- Passes heat from five power devices to a shared aluminium heat sink and insulates them from it. Up to 400 V stands between them.
- Datum: y from the sink's front end, z from the board.
- The sink's face is flat, 91 long. A roof overhangs it at z 25.9, on the devices' side.
- M3 screws pass at z 19, at y 9, 27, 42, 57 and 79.
- The first device's edge is only 1 from the sink's front end. The last device has an insulated back. The tallest devices are 5 thick, with their metal at the back and moulding in front. They reach from z 4.2 to z 25.2, so 0.7 is left under the roof.
- The devices are screwed down hard, and their backs may have sharp edges.
- 100,000 sets a year, hot air, flame-retardant surroundings.

One sheet for all five devices replaces five loose pads and cannot be left out under one of them. It is heat-conducting silicone on glass cloth, 0.3 thick. Thin sheet passes heat well, and the cloth resists cutting under the screws. A steel-rule die cuts it.

The weak places for insulation are the edges. At the front the sheet runs 2.5 past the end of the sink. The surface path from the first device to the metal is then 3.5 out and 2.5 back, 6 mm instead of 1. The last device is insulated itself.

At the top, 0.7 of air to the roof is too little. The sheet is folded there and runs 4 mm out under the roof, so it lies between the roof and the devices' upper ends, all but their outer 1 mm. That part is moulding: from the metal at the back the path to the roof is 4 out and 0.7 up, 4.7 mm. The 0.4 left over lets the devices slide in.

It starts at z 3.5, below the devices' bodies. Five holes of 3.2 pass the M3 screws closely.

CAD program (CadQuery, mm):

```python
"""Thermal pad. The sink's front end is at y 92 and its face at x 4; z is from the board."""

import cadquery as cq

SINK_Y = (92, 183)
SINK_X = 4
SINK_H = 27.2
ROOF_T = 1.3
DEVICE_Z = 19
PAD_T, PAD_Y, PAD_Z, PAD_LIP = 0.3, (SINK_Y[0] - 2.5, SINK_Y[1]), (3.5, SINK_H - ROOF_T), 4  # it runs on under the roof, for creepage
DEVICE_X = SINK_X + PAD_T
PLACES = {"Q1": (DEVICE_X, 149), "Q2": (DEVICE_X, 101), "Q3": (DEVICE_X, 119), "D1": (DEVICE_X, 171), "D2": (DEVICE_X, 134)}

r = PAD_T  # inner bend radius
pad = (
    cq.Workplane("XZ", origin=(0, PAD_Y[0], 0))
    .moveTo(SINK_X, PAD_Z[0])
    .lineTo(SINK_X, PAD_Z[1] - r - PAD_T)
    .tangentArcPoint((r + PAD_T, r + PAD_T))
    .lineTo(DEVICE_X + PAD_LIP, PAD_Z[1])
    .lineTo(DEVICE_X + PAD_LIP, PAD_Z[1] - PAD_T)
    .lineTo(DEVICE_X + r, PAD_Z[1] - PAD_T)
    .tangentArcPoint((-r, -r))
    .lineTo(DEVICE_X, PAD_Z[0])
    .close()
    .extrude(PAD_Y[0] - PAD_Y[1])
)
pad = (
    pad.copyWorkplane(cq.Workplane("YZ", origin=(DEVICE_X, 0, 0)))
    .pushPoints([(y, DEVICE_Z) for _, y in PLACES.values()])
    .hole(2 * 1.6, PAD_T)
)

result = pad
```
